On a four-wheel-steered patrol robot, this piece joins the vertical steering pivot to the top of the leg that carries the wheel. The datum is the steering axis and the leg's top face; x runs toward the wheel's outer side.

- Pivot, above: a 35 mm spigot 2 mm long, eight M4 screws on a 45 mm circle that come up from below, the first 22.5° from x, and a 4 mm dowel at x = 22.5.
- Leg, below: its top covers x = -83 to -46 and is 66 mm wide. It has M8 threads at x = -68, y = ±20, and 5 mm dowels at x = -53, y = ±27.
- A 9 mm cable comes down the axis and enters the leg at x = -62. It must be shielded from above.
- A mudguard bracket is screwed to both sides with M3 at x = -40.5 and -32.5, 10.5 mm up. Its plate lies flat against the arm's underside and closes the cable's channel from below.
- The fixed deck is 20 mm above the datum.
- Loads: 1,000 N up the steering axis, with 400 N sideways at the ground, 301 mm below.
- Outdoors; 480 a year.

Two bolted faces, dowels and a cable channel ask for accuracy on both sides, so I mill the arm from 6061-T6. It is a disc of 82 mm under the pivot that runs into a tongue as wide as the leg.

It is 17 mm thick, which leaves 3 mm under the deck. The M8 heads therefore sink 8.5 mm into the top. The M4 heads sink 4.5 mm into the underside. Two of their counterbores cut 0.4 mm into the cable's slot, which by itself would leave edges of 28° there to chafe the cable. I therefore mill each mouth open at 45°, as deep as the heads sink, and chamfer the edge of the seat above it by 0.35 mm. These two heads keep about 95% of their seat.

The cable lies in a slot 10.5 mm wide and 14.5 mm deep, open below so that it can be laid in, with a 2.5 mm roof against dirt. The slot weakens the arm most, so I check the section beside the leg without that roof: 55.5 x 17 mm, or 2,670 mm³. The sideways force gives 124 N m and the upward one 46, together 170 N m and about 64 MPa. That is roughly a quarter of the yield stress.

The dowel holes slip over pins that are pressed into leg and pivot, so the arm comes off again.

The model, in FreeCAD:

```python
"""Steering arm. z counts from the ground, so the leg's top face is at z = 301."""

import math
import FreeCAD as App
import Part
from FreeCAD import Vector

PITCH = {3: 0.5, 4: 0.7, 5: 0.8, 6: 1, 8: 1.25}
CORE = {3: 2.5, 4: 3.3, 5: 4.2, 6: 5, 8: 6.8}
CLEAR = {3: 3.4, 4: 4.5, 5: 5.5, 6: 6.6, 8: 9}
COUNTERBORE = {3: 6.5, 4: 7.6, 5: 10, 6: 11, 8: 15}
PRESS = 0.02  # goes on the holes that slip over the dowel pins
LEG_IN = -83
LEG_W = 66
ARM_Z, ARM_T, ARM_DISC, ARM_CHAMFER = 301, 17, 82, 1.6
LEG_WAY_X = -62
LEG_BOLT, LEG_DOWEL = (-68, 20), (-53, 27)
ARM_WAY = (10.5, 14.5)
STAY_SCREW_X = (-40.5, -32.5)
STAY_SCREW_Z = 311.5
SLEW_BORE = 35
SLEW_PCD = (45, 83)
STEER_DOWEL = (4, 16)
ARM_DOWEL_X = SLEW_PCD[0] / 2
X = Vector(1, 0, 0)
Y = Vector(0, 1, 0)
Z = Vector(0, 0, 1)


def ring(pcd, count, start=0):
    turns = [math.radians(start + k * 360 / count) for k in range(count)]
    return [(pcd / 2 * math.cos(a), pcd / 2 * math.sin(a)) for a in turns]


def at_z(z, points):
    return [(x, y, z) for x, y in points]


def holes(points, out, d, depth):
    """Cylinders that go in from a face that looks toward out."""
    return [Part.makeCylinder(d / 2, depth, Vector(*p), out * -1) for p in points]


def tapped(points, out, size, depth):
    """Blind threads, drilled two pitches deeper."""
    return holes(points, out, size, depth) + holes(points, out, CORE[size], depth + 2 * PITCH[size])


def counterbored(points, out, size, sink, depth):
    return holes(points, out, COUNTERBORE[size], sink) + holes(points, out, CLEAR[size], depth)


def lead_in(points, out, d, size):
    return [Part.makeCone(d / 2 + size, d / 2, size, Vector(*p), out * -1) for p in points]


LEG_BOLTS, LEG_DOWELS = ([(x, -y), (x, y)] for x, y in (LEG_BOLT, LEG_DOWEL))
PIVOT_SCREWS = ring(SLEW_PCD[0], 8, 22.5)

top = ARM_Z + ARM_T

# plan: a disc and the leg's rectangle, with fillets where they meet
disc_r, half_w, fillet_r = ARM_DISC / 2, LEG_W / 2, 7
centre_y = half_w + fillet_r
centre = Vector(-math.sqrt((disc_r + fillet_r) ** 2 - centre_y ** 2), centre_y, 0)
on_leg = Vector(centre.x, half_w, 0)
on_disc = centre * (disc_r / (disc_r + fillet_r))
toward_mid = (on_leg - centre) + (on_disc - centre)
middle = centre + toward_mid * (fillet_r / toward_mid.Length)
low_leg, low_middle, low_disc = (Vector(p.x, -p.y, 0) for p in (on_leg, middle, on_disc))
corner, low_corner = Vector(LEG_IN, half_w, 0), Vector(LEG_IN, -half_w, 0)
plan = Part.Wire([
    Part.LineSegment(low_corner, low_leg).toShape(),
    Part.Arc(low_leg, low_middle, low_disc).toShape(),
    Part.Arc(low_disc, Vector(disc_r, 0, 0), on_disc).toShape(),
    Part.Arc(on_disc, middle, on_leg).toShape(),
    Part.LineSegment(on_leg, corner).toShape(),
    Part.LineSegment(corner, low_corner).toShape(),
])
arm = Part.Face(plan).extrude(Z * ARM_T)
arm.translate(Z * ARM_Z)
arm = arm.makeChamfer(ARM_CHAMFER, [e for e in arm.Edges if e.CenterOfMass.z < ARM_Z + 0.1])

cuts = holes([(0, 0, top)], Z, SLEW_BORE, ARM_T)
cuts += lead_in([(0, 0, top)], Z, SLEW_BORE, 0.6)
cuts += holes([(ARM_DOWEL_X, 0, top)], Z, STEER_DOWEL[0] + PRESS, ARM_T)
cuts += counterbored(at_z(ARM_Z, PIVOT_SCREWS), Z * -1, 4, 4.5, ARM_T)
cuts += counterbored(at_z(top, LEG_BOLTS), Z, 8, 8.5, ARM_T)
cuts += holes(at_z(top, LEG_DOWELS), Z, 5 + PRESS, ARM_T)

# the cable's slot
way_r = ARM_WAY[0] / 2
way_x = LEG_WAY_X - 4
way = Part.Wire([
    Part.LineSegment(Vector(way_x, -way_r, ARM_Z), Vector(0, -way_r, ARM_Z)).toShape(),
    Part.Arc(Vector(0, -way_r, ARM_Z), Vector(way_r, 0, ARM_Z), Vector(0, way_r, ARM_Z)).toShape(),
    Part.LineSegment(Vector(0, way_r, ARM_Z), Vector(way_x, way_r, ARM_Z)).toShape(),
    Part.Arc(Vector(way_x, way_r, ARM_Z), Vector(way_x - way_r, 0, ARM_Z), Vector(way_x, -way_r, ARM_Z)).toShape(),
])
cuts.append(Part.Face(way).extrude(Z * ARM_WAY[1]))

for s in (-1, 1):
    cuts += tapped([(x, s * LEG_W / 2, STAY_SCREW_Z) for x in STAY_SCREW_X], Y * s, 3, 7)
    mouth = Vector(PIVOT_SCREWS[3][0], s * ARM_WAY[0] / 2, ARM_Z + 4.5)  # here a counterbore breaks into the cable's slot
    # takes off the feather edges
    relief = Part.makeBox(5, 5, 4.5, Vector(-2.5, -2.5, -4.5))
    relief.Placement = App.Placement(mouth, App.Rotation(Z, 45))
    cuts.append(relief)
    # chamfers the edge of the head's seat
    bevel = Part.makeBox(7.5, 0.5, 0.5, Vector(-3.75, -0.25, -0.25))
    bevel.Placement = App.Placement(mouth, App.Rotation(X, 45))
    cuts.append(bevel)

for tool in cuts:
    arm = arm.cut(tool)

result = arm.removeSplitter()
Part.show(result)
```
